Cooling air enters a demolition robot's body through an opening in each end plate, low down where broken concrete flies. Each opening needs a guard that can be taken off for cleaning.

The opening is 280 mm wide and 90 mm high with 16 mm corners, in 8 mm steel plate. From its middle, M8 threaded holes lie at ±150 mm across and ±42 mm up. Lumps of 20 mm and more must stay out, and at least 60% of the opening must stay free for air. Mud will be knocked and hosed off it.

Two per machine makes 300 a year.

Air and stones pull in opposite directions here, so the hole pattern comes first. Six-sided holes in staggered rows leave thin, even bars. Mine are 16.8 mm wide and 24 high, so a 20 mm lump can't pass. There are 58 of them in four rows, at 319 mm² each: 185 cm² over an opening of 250, or more than 70%.

The pattern covers just the opening, 283 x 90 mm. Round it a plain border carries the screws, and the sheet ends at 340 x 116 mm with 30 mm corners, so there is nothing sharp to catch.

I cut it by laser from 2 mm DC01 and leave it flat. The 8 mm plate behind supports it all round, so it needs no folded edge. Four 9 mm holes take M8 button-head screws, whose low heads shed rubble.

The model, in FreeCAD:

```python
"""Intake grille."""

import FreeCAD as App
import Part
from FreeCAD import Vector

INTAKE_SCREWS = ((-150, -42), (-150, 42), (150, -42), (150, 42))


def window(x, y, w, h, r, z0, z1):
    box = Part.makeBox(w, h, z1 - z0, Vector(x - w / 2, y - h / 2, z0))
    corners = [e for e in box.Edges if e.BoundBox.ZLength > (z1 - z0) / 2]
    return box.makeFillet(r, corners)


def holes(d, places, z0=-30, z1=30):
    return [Part.makeCylinder(d / 2, z1 - z0, Vector(x, y, z0)) for x, y in places]


def honeycomb(columns, rows, z0=-1, z1=3):
    """The staggered, upright six-sided holes of the grilles."""
    cells = [((i - (columns - 1 - j % 2) / 2) * 19, (j - (rows - 1) / 2) * 22) for j in range(rows) for i in range(columns - j % 2)]
    corners = ((0, -12), (8.4, -7), (8.4, 7), (0, 12), (-8.4, 7), (-8.4, -7), (0, -12))
    prisms = []
    for x, y in cells:
        wire = Part.makePolygon([Vector(x + dx, y + dy, z0) for dx, dy in corners])
        prisms.append(Part.Face(wire).extrude(Vector(0, 0, z1 - z0)))
    return prisms


part = window(0, 0, 340, 116, 30, 0, 2)
part = part.cut(honeycomb(15, 4) + holes(9, INTAKE_SCREWS))

result = part
Part.show(result)
```
